On a football table, a ball that stops in a corner of the pitch is out of every figure's reach, and this piece has to send it back into play. From the corner, the goal wall runs 257.5 mm to the goal post. Along the side lies a sloped bank, 40 mm wide and 2.2 mm high at the wall, which ends 217.7 mm from the corner. The pitch board has a seat 4 mm deep, and a 1 mm sheet will be drawn over everything, so surfaces must meet without a step. The nearest boots swing 5 mm above the flat, 194 mm from the goal wall and up to 26.5 mm from the side. Each table has two of this hand: 4,000 a year.

The slope should cover the whole corner but leave the goal mouth level, so it runs out on a diagonal from the goal post to a point 257.5 mm along the side. The piece is routed from 18 mm MDF, a stock sheet. With 4 mm sunk in the seat, the corner stands 14 mm above the board and falls over 182 mm, a slope of 4.4°.

The front edge keeps the full 4 mm of the seat, so it ends flush with the board and never becomes a feather edge. The tip along the side is cut off square, 217.5 mm from the corner. On that line this slope and the bank have the same height across all 40 mm, so the sheet finds no step.

Under the nearest boot the slope is 14 x (1 − 220.5 / 257.5) = 2.0 mm high, which leaves about 3 mm of clearance.

The part in FreeCAD (millimetres):

```python
"""Corner wedge. Raises a corner of the pitch, so that the ball rolls back into play."""

from math import sqrt
import FreeCAD as App
import Part
from FreeCAD import Vector

INNER = 365
GOAL_W = 190
GAP = 0.5
STRIP_T = 12
FIELD_Y = INNER - STRIP_T - GAP
WEDGE_T, WEDGE_SUNK, BANK_W = 18, 4, 40
WEDGE_LEG = FIELD_Y - GOAL_W / 2
WEDGE_RUN = WEDGE_LEG / sqrt(2)


def wedge_outline():
    """One tip is cut off square, where the bank meets it."""
    heel = (WEDGE_LEG - BANK_W) / sqrt(2)
    corners = [(0, 0), (WEDGE_RUN, -WEDGE_RUN), (WEDGE_RUN, WEDGE_RUN - BANK_W * sqrt(2)), (heel, heel)]
    points = [Vector(x, y, 0) for x, y in corners]
    return Part.Face(Part.makePolygon(points + points[:1]))


profile = [
    Vector(x, -WEDGE_LEG, z)
    for x, z in [(0, WEDGE_T), (WEDGE_RUN, WEDGE_SUNK), (WEDGE_RUN, WEDGE_T)]
]
slope = Part.Face(Part.makePolygon(profile + profile[:1])).extrude(Vector(0, 2 * WEDGE_LEG, 0))
wedge = wedge_outline().extrude(Vector(0, 0, WEDGE_T)).cut(slope)

result = wedge
Part.show(result)
```
